Screwed into corks of 24 mm free diameter and 38 to 54 mm length, this part of a waiter's corkscrew draws them from an 18.5 mm bore with 400 N, and 600 N once, along a line through its pivot. It joins a heel block of stainless 420, still to be hardened, which turns on that pivot and has a 3.1 mm socket on the line of pull, open at 10 mm from the pivot and 7 mm deep. When folded it lies along a handle groove up to 9.6 mm wide and must end within 80 mm of the pivot; it meets wine and washing-up, and 200,000 are made a year.

The socket and the pull settle on 3 mm wire. Stainless 420 can be coiled soft and then hardened to 48 HRC in the same furnace run that brazes it into the heel. The joint's 66 mm² carries 400 N at 6 MPa.

The coil's centre line runs 3.1 mm from the line of pull, so the worm is 9.2 mm across and fits the groove. The second bend before the coil swings out further, to 3.65 mm, and is loaded most. Taken wholly as bending, 400 × 3.65 = 1460 N·mm gives 551 MPa, and 826 MPa at 600 N. Tension adds 57 and 85 MPa. The hardened wire yields above 1200 MPa.

The helix is right-handed and open, with 4.7 turns at 10.8 mm pitch, or 51 mm, to hold a long cork over most of its length. Two bends lead from the straight shank into the coil, so the pull stays in line with the pivot. Two ground facets form the point, about 72 mm from the pivot. A black coating eases it into the cork.

CAD program (CadQuery, mm):

```python
"""Worm."""

import math
import cadquery as cq

WIRE_D, COIL_R, COIL_PITCH, COIL_TURNS = 3, 3.1, 10.8, 4.7
SHANK, LEAD_IN = 10.3, 10.3
POINT_AT = (-0.8, 1.2)  # from the middle of the wire's end: outward and forward
FACETS = [(35, 60), (-65, 55)]  # ground faces of the point: the way each looks, from outward, and how steeply it falls away
SOCKET = 3


def worm_path():
    """The wire's centre line: shank, two bends that lead into the coil, right-hand coil."""
    shank_end = cq.Vector(SHANK, 0, 0)
    shank = cq.Edge.makeLine(cq.Vector(SOCKET, 0, 0), shank_end)
    coil_plane = cq.Plane(origin=(SHANK + LEAD_IN, 0, 0), xDir=(0, 0, -1), normal=(1, 0, 0))
    coil = cq.Wire.makeHelix(COIL_PITCH, COIL_TURNS * COIL_PITCH, COIL_R).moved(coil_plane.location)
    coil_start = coil.positionAt(0)
    span, out, into = coil_start - shank_end, cq.Vector(0.5, 0, 0), cq.Vector(0, 1, 0)
    reach = math.hypot(span.dot(out + into), span.Length) - span.dot(out + into)
    knee = ((shank_end + out * reach) * 2 + coil_start - into * reach) * (1 / 3)
    first = cq.Edge.makeTangentArc(shank_end, out, knee)
    return [shank, first, cq.Edge.makeTangentArc(knee, first.tangentAt(1), coil_start), coil]


def point_plane(coil):
    """At the worm's point: x outward, z along the wire."""
    tip = coil.positionAt(1)
    end = cq.Plane(origin=tip, xDir=(0, tip.y, tip.z), normal=coil.tangentAt(1))
    return cq.Plane(
        origin=end.toWorldCoords((POINT_AT[0], -POINT_AT[1])), xDir=end.xDir, normal=end.zDir
    )


path = worm_path()
point = point_plane(path[-1])

# knuckle between lead and coil
worm = cq.Workplane("XY", origin=path[-1].positionAt(0).toTuple()).sphere(WIRE_D / 2 + 0.02)

for edge in path:
    section = cq.Plane(origin=edge.positionAt(0), normal=edge.tangentAt(0))
    worm = worm.union(cq.Workplane(section).circle(WIRE_D / 2).sweep(edge, isFrenet=True))

for way, slope in FACETS:
    facet = (
        point.location
        * cq.Location((0, 0, 0), (0, 0, 1), -way)
        * cq.Location((0, 0, 0), (0, 1, 0), slope)
    )
    worm = worm.cut(cq.Workplane(cq.Plane(facet)).box(14, 8, 4, centered=(True, True, False)))

result = worm
```
